Under the main board of a server, below each of its two processors, a plate takes the pull of the screws that clamp the processor, so that the board doesn't have to. Ten M3 screws come down through the board, placed from the processor's centre at (±22, ±35.5), (±47, ±14), (−47, 35) and (47, −35) mm; the first four pull with 208 N each, 830 N together, while the processor presses back over 76 x 56.5 mm. A 0.25 mm insulating film lies between plate and board, the screw ends reach up to 3.9 mm below the film, and the chassis floor lies 4.75 mm below it; no nuts can be held there during assembly, and 100,000 plates are needed a year.

With no room for loose nuts, the plate itself must carry the threads. It is stamped from 2 mm galvanised steel, and each of the ten holes is drawn into a collar 1 mm high and tapped M3. That gives 3 mm of thread, a full screw diameter, and leaves 1.75 mm to the floor.

The outline is 106 x 82 mm with 3 mm corners, just outside the screws. A 30 x 22 mm opening lies in the middle.

Bending is worst across that opening, where 76 mm of width remains. If the plate took everything alone, the moment would be 415 N x 21.4 mm = 8.9 N·m and the stress 175 MPa, with about 0.35 mm of sag. The board shares the load, but its flatness under the socket is still to be tested.

The model, in OpenSCAD:

```openscad
// Backplate.

$fn = 96;

SIDES = [1, -1];
SINK_L = 106;
SINK_W = 81;
SINK_SCREWS = [for (a = SIDES, b = SIDES) [a * 22, b * 35.5]];
TILT_SCREWS = [[-47, 35], [47, -35]];
BOLSTER_SCREWS = [for (a = SIDES, b = SIDES) [a * 47, b * 14]];
BACKPLATE_T = 2;

TAPPED_COLLAR_TAP = 3;
TAPPED_COLLAR_H = 1;

eps = 0.01;

module rounded_rect(l, w, r) {
    offset(r = r)
        square([l - 2 * r, w - 2 * r], center = true);
}

module socket_plate(t) {
    linear_extrude(t)
        rounded_rect(SINK_L, SINK_W + 1, 3);
}

// Collars drawn down from the underside, bored through the sheet.
module tapped_collars(points, t) {
    tap = TAPPED_COLLAR_TAP;
    h = TAPPED_COLLAR_H;

    difference() {
        union() {
            children();
            for (p = points)
                translate([p[0], p[1], -h])
                    cylinder(d = tap + t, h = h + eps);
        }
        for (p = points)
            translate([p[0], p[1], -h - eps])
                cylinder(d = tap, h = h + t + 2 * eps);
    }
}

module window() {
    translate([0, 0, -eps])
        linear_extrude(BACKPLATE_T + 2 * eps)
            rounded_rect(30, 22, 3);
}

module plate() {
    difference() {
        socket_plate(BACKPLATE_T);
        window();
    }
}

tapped_collars(concat(SINK_SCREWS, TILT_SCREWS, BOLSTER_SCREWS), BACKPLATE_T)
    plate();
```
